Three of these carry a circling platform above a fixed frame and keep it from twisting. Datum: axis of the lower bearing at its upper face, z up, mm.
- Lower bearing: z −6 to 0. Upper bearing: z 23.5 to 29.5, its axis 1.5 aside. Both have an 8 bore and an inner ring 11.5 across; the outer ring begins just beyond.
- Both inner rings must be held fast on the crank, with access from the two ends, and the crank must be kept from turning while this is done.
- Load at 1,800 rpm: up to 56 N sideways at the upper bearing, up to 55 N down.
- A counterweight passes 9.5 from the upper axis, between z 10 and 22.
- The upper bearing sits in rubber, which absorbs small differences in throw.
- 4,500 a year.

At 4,500 a year this is lathe work, in free-cutting steel. One end is turned from the bar; for the other the piece sits in jaws bored 1.5 mm off centre, so all cranks get the same throw.

The body is 11 mm across. Its shoulders touch the inner rings and stay clear of the outer ones, and the counterweight passes 4 mm away. The journals are 7.975 mm and only 5.8 mm long, 0.2 mm shorter than a bearing, so a washer and screw clamp the ring and not the journal's end. Each end has an M4 thread 9 mm deep for that.

The weakest section is the lower journal with its thread. With the whole 56 N on one crank it sees 56 × 26.5 = 1,480 N mm, or 32 MPa; the 55 N down adds about 3. That is low for steel.

Two flats, 9 mm apart below the upper shoulder, take a spanner.

The model, in build123d:

```python
"""Idler crank."""

from functools import cache
from build123d import *

UP = (Align.CENTER, Align.CENTER, Align.MIN)
DOWN = (Align.CENTER, Align.CENTER, Align.MAX)
FLIP = Rot(180, 0, 0)
THROW = 1.5
IDLER_BEARING = (8, 19, 11.5)
FIT = 0.025
JOURNAL_D = IDLER_BEARING[0] - FIT
CRANK_D, CRANK_H, JOURNAL_L, CRANK_THREAD, CRANK_FLATS = 11, 23.5, 5.8, 9, (9, 8)


def tapped(d, depth, drilled):
    """Cuts a blind thread at each current place, down from z = 0, with the drilled hole under it."""
    core = {3: 2.5, 4: 3.3, 5: 4.2}[d]
    Cylinder(d / 2, depth, align=DOWN, mode=Mode.SUBTRACT)
    Cylinder(core / 2, drilled, align=DOWN, mode=Mode.SUBTRACT)


@cache
def make_idler_crank():
    with BuildPart() as crank:
        for place in (Pos(0, 0, 0) * FLIP, Pos(THROW, 0, CRANK_H)):
            with BuildPart(place) as half:
                Cylinder(CRANK_D / 2, CRANK_H / 2, align=DOWN)
                Cylinder(JOURNAL_D / 2, JOURNAL_L, align=UP)
                with Locations((0, 0, JOURNAL_L)):
                    tapped(4, CRANK_THREAD, CRANK_THREAD + 2.5)
        # Flats for the spanner that holds it while its screws are turned
        with Locations([(THROW, s * (CRANK_FLATS[0] / 2 + 1), CRANK_H) for s in (-1, 1)]):
            Box(CRANK_D, 2, CRANK_FLATS[1], align=DOWN, mode=Mode.SUBTRACT)
    return crank.part


result = make_idler_crank()
```
